We need the front cover of a three-finger gripper's gear housing. It also carries the front bearing of each finger. Take the outer face as z = 0, z toward the robot, and the tool axis as centre.

The finger axes lie at radius 36 mm, at 0, 120 and 240°. Each bearing is 37 mm outside and sits at z 1.5 to 8.5; a 34 mm hub disc turns in the face in front of it. The housing meets the plate at z = 6. Its outline is three 31 mm radii about the finger axes and a 75 mm circle, blended at 10 mm. It has M3 threads at radius 26 (60/180/300°) and 64.5 (0/120/240°), and 3 mm dowels standing 3.5 mm out at radius 32 (60/300°). A 26 mm pinion starts at z 6.5, with a 16 mm washer reaching z 3.5. On each finger axis a 50 mm gear wheel turns, its teeth starting at z 9. The fingers' arms sweep 0.5 mm in front of the face, so no screw head may stand out of it.

Each bearing brings 0.56 kN sideways (1.7 kN if one finger jams) and 35 N toward the face. Nothing over 1 mm may enter. Yearly need: 500.

Bearing position matters most, so the seats, the dowel hole and the dowel slot are milled in one set-up, from 6061-T6 plate. One dowel enters a round hole and locates the plate. The other enters a 3.02 × 3.6 mm slot pointing at the first, so a small error in their spacing does not jam it.

The plate is 6 mm thick, but the bearings end at z 8.5. A 42 mm boss round each seat follows them back, with a 2.5 mm wall that stays 2 mm clear of the pinion. A 1.5 mm lip with a 35 mm opening holds the outer ring and leaves 0.5 mm round the hub disc, too little for a 1 mm wire.

Between the bosses the back is recessed to a 2.5 mm skin, which saves mass and clears the washer by 1 mm. Full thickness stays round the screws. At the lobes' tips the 6.5 mm counterbores break through the outer wall, because the screws must sit that far out.

The part in FreeCAD (millimetres):

```python
"""Face plate. Origin on the face. The counterbores at the lobes' tips break through the outer wall."""

import FreeCAD as App
import Part
from FreeCAD import Vector
from math import acos, cos, degrees, radians, sin, tan

FINGERS = 3
LOBES = [360 / FINGERS * k for k in range(FINGERS)]
VALLEYS = [a + 180 / FINGERS for a in LOBES]
HUB_OFFSET = 36
CLEAR = {2.5: 2.9, 3: 3.4, 4: 4.5, 6: 6.6}
SINK_DEPTH = 3.2
SHOWN_SINK_D = 6.5
REAM_ROOM = 0.6
DRILL_POINT = 140
DOWEL_D = 3
REAM_STOCK = 0.2
DOWEL_SLOT_L = 3.6
PLATE_SLOT_W = DOWEL_D + 0.02
LEAD_IN, SMALL_LEAD_IN, EDGE_BREAK = 0.5, 0.3, 0.5
FRONT_BEARING = (25, 37, 7)
LOBE_R = 31
BLEND_R = 10
BARREL_D = 75
PLATE_T = 6
OPENING_D, OPENING_T = 35, 1.5
BEARING_BOSS_D, PLATE_SKIN = 42, 2.5
RECESS_R, RECESS_MIDDLE_R, RECESS_CORNER_R, SCREW_PAD_R = 27, 21, 2.5, 9
BEARING_BOSS_Z = OPENING_T + FRONT_BEARING[2]
VALLEY_SCREW_R, LOBE_SCREW_R = 26, 64.5
PLATE_DOWEL_R, PLATE_DOWEL_DEPTH = 32, 3.8
Z = Vector(0, 0, 1)


def polar(r, angle):
    return r * cos(radians(angle)), r * sin(radians(angle))


def ring(r, angles):
    return [polar(r, a) for a in angles]


PLATE_SCREWS = ring(VALLEY_SCREW_R, VALLEYS) + ring(LOBE_SCREW_R, LOBES)
PLATE_DOWELS = ring(PLATE_DOWEL_R, VALLEYS[::2])
HUBS = ring(HUB_OFFSET, LOBES)


def section(points):
    """Section (radius, height) in the XZ plane."""
    corners = [Vector(r, 0, z) for r, z in points]
    return Part.Face(Part.makePolygon(corners + corners[:1]))


def blind_hole(d, depth, drill_d, drill_depth):
    """A tapped or reamed hole down from z = 0, with its deeper pilot hole and the drill's point."""
    point = drill_d / 2 / tan(radians(DRILL_POINT / 2))
    half = section([(0, 0), (d / 2, 0), (d / 2, -depth), (drill_d / 2, -depth), (drill_d / 2, -drill_depth), (0, -drill_depth - point)])
    return half.revolve(Vector(0, 0, 0), Z, 360)


def dowel_hole(depth):
    return blind_hole(DOWEL_D, depth, DOWEL_D - REAM_STOCK, depth + REAM_ROOM)


def dowel_slot(length, width, depth):
    """A blind slot along y, down from z = 0, with its lead-in."""
    r, straight = width / 2, length - width
    side = [(r + SMALL_LEAD_IN, 0), (r, -SMALL_LEAD_IN), (r, -depth)]
    end = section([(0, 0)] + side + [(0, -depth)]).revolve(Vector(0, 0, 0), Z, 180)
    end.translate(Vector(0, straight / 2, 0))
    middle = section(side + [(-x, z) for x, z in reversed(side)])
    middle.translate(Vector(0, -straight / 2, 0))
    middle = middle.extrude(Vector(0, straight, 0))
    return middle.multiFuse([end, end.rotated(Vector(0, 0, 0), Z, 180)]).removeSplitter()


def corner_angle(a, b, opposite):
    """Angle between the sides a and b of a triangle."""
    return degrees(acos((a * a + b * b - opposite * opposite) / (2 * a * b)))


def arc(x, y, r, start, end):
    return Part.makeCircle(r, Vector(x, y, 0), Z, start, end)


def lobed_face(hub, side, valley):
    """Face within the arcs of one lobe, repeated round z. The side runs from the hub's arc to the valley's."""
    other_side = [e.mirror(Vector(0, 0, 0), Vector(0, 1, 0)) for e in reversed(side)]
    lobe = other_side + [hub] + side + [valley]
    return Part.Face(Part.Wire([e.rotated(Vector(0, 0, 0), Z, a) for a in LOBES for e in lobe]))


def body_outline():
    barrel_r = BARREL_D / 2
    to_middle, to_hub = barrel_r + BLEND_R, LOBE_R + BLEND_R
    at_middle = corner_angle(HUB_OFFSET, to_middle, to_hub)
    at_hub = corner_angle(HUB_OFFSET, to_hub, to_middle)
    return lobed_face(
        arc(HUB_OFFSET, 0, LOBE_R, at_hub - 180, 180 - at_hub),
        [arc(*polar(to_middle, at_middle), BLEND_R, at_middle - 180, -at_hub)],
        arc(0, 0, barrel_r, at_middle, 360 / FINGERS - at_middle))


def plate_recess():
    """Lightens the face plate, which stays at full thickness round the screws' counterbores."""
    r, boss_r = RECESS_CORNER_R, BEARING_BOSS_D / 2

    # corner between the middle and the ring round a hub
    to_middle, to_hub = RECESS_MIDDLE_R + r, RECESS_R + r
    at_middle = corner_angle(HUB_OFFSET, to_middle, to_hub)
    at_hub = corner_angle(HUB_OFFSET, to_hub, to_middle)

    # corners where the screw pad cuts the ring, at its outer and inner walls
    pad_offset = LOBE_SCREW_R - HUB_OFFSET
    to_pad = SCREW_PAD_R + r
    outer, inner = RECESS_R - r, boss_r + r
    outer_at_hub = corner_angle(pad_offset, outer, to_pad)
    outer_at_pad = corner_angle(pad_offset, to_pad, outer)
    inner_at_hub = corner_angle(pad_offset, inner, to_pad)
    inner_at_pad = corner_angle(pad_offset, to_pad, inner)
    outer_x, outer_y = polar(outer, outer_at_hub)
    inner_x, inner_y = polar(inner, inner_at_hub)

    return lobed_face(
        arc(HUB_OFFSET, 0, boss_r, inner_at_hub, 360 - inner_at_hub),
        [arc(HUB_OFFSET + inner_x, inner_y, r, inner_at_hub - 180, -inner_at_pad),
         arc(LOBE_SCREW_R, 0, SCREW_PAD_R, 180 - outer_at_pad, 180 - inner_at_pad),
         arc(HUB_OFFSET + outer_x, outer_y, r, -outer_at_pad, outer_at_hub),
         arc(HUB_OFFSET, 0, RECESS_R, outer_at_hub, 180 - at_hub),
         arc(*polar(to_middle, at_middle), r, at_middle - 180, -at_hub)],
        arc(0, 0, RECESS_MIDDLE_R, at_middle, 360 / FINGERS - at_middle))


seat_r, boss_r, opening_r, c = FRONT_BEARING[1] / 2, BEARING_BOSS_D / 2, OPENING_D / 2, SMALL_LEAD_IN
plate = body_outline().extrude(Vector(0, 0, PLATE_T))
plate = plate.makeChamfer(EDGE_BREAK, [e for e in plate.Edges if e.CenterOfMass.z < 0.01])
recess = plate_recess().extrude(Vector(0, 0, PLATE_T))
recess.translate(Vector(0, 0, PLATE_SKIN))
plate = plate.cut(recess)

seat = section([(0, 0), (opening_r + c, 0), (opening_r, c), (opening_r, OPENING_T), (seat_r, OPENING_T), (seat_r, BEARING_BOSS_Z - LEAD_IN),
                (seat_r + LEAD_IN, BEARING_BOSS_Z), (0, BEARING_BOSS_Z)]).revolve(Vector(0, 0, 0), Z, 360)
plate = plate.multiFuse([Part.makeCylinder(boss_r, BEARING_BOSS_Z, Vector(x, y, 0)) for x, y in HUBS]).removeSplitter()
for x, y in HUBS:
    plate = plate.cut(seat.translated(Vector(x, y, 0)))

for x, y in PLATE_SCREWS:
    plate = plate.cut(Part.makeCylinder(SHOWN_SINK_D / 2, SINK_DEPTH, Vector(x, y, 0)))
    plate = plate.cut(Part.makeCylinder(CLEAR[3] / 2, PLATE_T, Vector(x, y, 0)))

# one dowel locates the plate and the other clocks it
plate = plate.cut(dowel_hole(PLATE_DOWEL_DEPTH).translated(Vector(*PLATE_DOWELS[0], PLATE_T)))
# the slot points at the face plate's round dowel hole
slot = dowel_slot(DOWEL_SLOT_L, PLATE_SLOT_W, PLATE_DOWEL_DEPTH)
plate = plate.cut(slot.translated(Vector(*PLATE_DOWELS[1], PLATE_T)))

result = plate.removeSplitter()
Part.show(result)
```
